Design the middle upright of a three-limb transformer core, which carries a peak flux of 15.5 mWb at 50 Hz through its coil. Above and below it lie yokes 114 mm deep with their inner edges 340 mm apart, each with a 90° notch 110 mm wide and 55 mm deep; the yokes are built in 1.5 mm packets, and the notches of successive packets lie 5 mm left and 5 mm right of the centreline, the upper one always on the opposite side to the lower. The coil's tube has a bore of 114 × 118 mm and is wedged on afterwards. Flux density should stay below 1.4 T, and 300 limbs are needed a year.

At 1.4 T the flux needs 0.0155 / 1.4 = 111 cm² of iron. A strip 110 mm wide, stacked 114 mm deep, gives about 120 cm² net and 1.29 T. It also leaves 2 mm all round inside the coil's tube for wedges.

The ends are 90° points that fill the notches, so the limb measures 450 mm from tip to tip. Each tip lies 5 mm off the centreline, one to the left and the other to the right. Turned over, the same strip has its tips on the opposite sides. One cut shape therefore serves every packet: turning every other packet over makes the joints step by 10 mm, and each is bridged by the sheets beside it.

The material is 0.3 mm grain-oriented steel with the grain along the limb. It is sheared from insulated coil and stacked five sheets at a time, 76 packets in all, then bound with varnish.

CAD program (FreeCAD, mm):

```python
"""Centre limb, lying on its back: y is up, from the middle of its height, and the packets are stacked along z."""

import FreeCAD as App
import Part
from FreeCAD import Vector

LIMB, STACK, LAMINATION = 110, 114, 0.3
PACKET, LAP = 5 * LAMINATION, 10  # sheets that are laid as one, and how far each packet laps the mitres of the next
WINDOW_H = 340
SIDES = (-1, 1)


def interleaved(outline):
    """A stack of mitred strips. The mitres step to and fro from packet to packet, so that each packet bridges the joints of its neighbours."""
    packets = []
    for i in range(round(STACK / PACKET)):
        s = SIDES[i % 2]
        points = [Vector(x, y, i * PACKET) for x, y in outline(s * LAP / 2)]
        face = Part.Face(Part.makePolygon(points + points[:1]))
        packets.append(face.extrude(Vector(0, 0, PACKET)))
    return packets[0].multiFuse(packets[1:]).removeSplitter()


a, b = WINDOW_H / 2, LIMB / 2

result = interleaved(lambda shift: [(s * x, s * y) for s in SIDES for x, y in ((b, a + shift), (shift, a + b), (-b, a - shift))])
Part.show(result)
```
